A walking robot's battery pack, 76 x 66 x 45 mm and 440 g, with its long edges rounded to 3 mm, lies on a 3 mm foam pad of 70 x 60 mm in a sheet-metal box, and two of these straps must hold it down when the robot leans or is carried. They cross the 66 mm width; from the pack's middle, M3 screws come down through the box's floor at 40.5 mm on either side, and the nearer box wall stands 48 mm away. The foam should be squeezed by 1 mm, and the pack must slide out once the straps are off; two straps a year are needed.

The strap sets the foam's squeeze by its own height, so nobody has to judge a tension. Pack and squeezed foam are 45 + 2 = 47 mm high, and that is the inside height of the bridge.

I laser-cut it from 1 mm 5052-H32, which folds well at an inner radius of 1 mm. It is 14 mm wide. The pack's weight is only 4.3 N; the squeezed foam pushes harder. A medium foam squeezed by a third gives about 0.05 MPa, so the pad pushes with 70 x 60 x 0.05 = 210 N, or 53 N at each of the four feet. The screw's head holds a foot 4 mm from the leg, so the foot bends with at most 53 x 4 = 212 N mm. In a section of 14 x 1 mm that is 91 MPa, and 5052-H32 yields at about 190 MPa.

Inside, it is 67 mm wide, which gives the pack 0.5 mm on each side. The 12 mm feet end 46.5 mm from the middle and stay 1.5 mm off the nearer wall. Their 3.4 mm holes let an M3 screw find its thread in spite of the scatter of four bends.

The model, in build123d:

```python
"""Battery strap."""

from functools import cache
from build123d import *

SHEET_T = 1
BOX_FOOT = 12
BATTERY = (76, 66, 45)
STRAP_W = 14
STRAP_PLAY = 0.5
FOAM_T = 3
FOAM_SQUEEZE = 1
BATTERY_Z = SHEET_T + FOAM_T - FOAM_SQUEEZE
STRAP_SCREW = BATTERY[1] / 2 + STRAP_PLAY + SHEET_T + BOX_FOOT / 2
UP = (Align.CENTER, Align.CENTER, Align.MIN)


def boss(d, z0, z1, mode=Mode.ADD):
    with Locations((0, 0, min(z0, z1))):
        Cylinder(d / 2, abs(z1 - z0), align=UP, mode=mode)


def bore(d, z0, z1):
    boss(d, z0, z1, Mode.SUBTRACT)


def drilled(places, d, depth):
    with Locations(*places):
        bore(d, -depth, 1)


def blend(sketch, r, *points):
    """Rounds the corners of a sketch that lie nearest to the points."""
    fillet([sketch.vertices().sort_by_distance((*p, 0))[0] for p in points], r)


def outline(plane, *corners):
    """A flat outline from corners (x, y) or (x, y, radius)."""
    with BuildSketch(plane) as sketch:
        Polygon(*[c[:2] for c in corners], align=None)
        for x, y, *r in corners:
            if r:
                blend(sketch, r[0], (x, y))
    return sketch.sketch


def folded(plane, t, *path):
    """The section of sheet that is folded square along a path, with an inner radius of one thickness; the metal lies left of the path."""
    points = [Vector(*p) for p in path]
    lefts = [Vector(0, 0, 1).cross((b - a).normalized()) * t for a, b in zip(points, points[1:])]
    near, far = [(*path[0],)], [tuple(points[0] + lefts[0])[:2]]
    for p, a, b in zip(points[1:], lefts, lefts[1:]):
        turns_left = a.cross(b).Z > 0
        near.append((p.X, p.Y, 2 * t if turns_left else t))
        far.append((*tuple(p + a + b)[:2], t if turns_left else 2 * t))
    return outline(plane, *near, path[-1], tuple(points[-1] + lefts[-1])[:2], *far[::-1])


def hat(half, high):
    """The path of a strap that stands on two feet."""
    return (-half - SHEET_T - BOX_FOOT, 0), (-half, 0), (-half, high), (half, high), (half, 0), (half + SHEET_T + BOX_FOOT, 0)


STRAP_PATH = hat(BATTERY[1] / 2 + STRAP_PLAY, BATTERY[2] + BATTERY_Z - SHEET_T)


@cache
def make_battery_strap():
    with BuildPart() as strap:
        extrude(folded(Plane.YZ, SHEET_T, *STRAP_PATH), STRAP_W / 2, both=True)
        drilled([(0, y, SHEET_T) for y in (-STRAP_SCREW, STRAP_SCREW)], 3.4, SHEET_T)
    return strap.part


result = make_battery_strap()
```
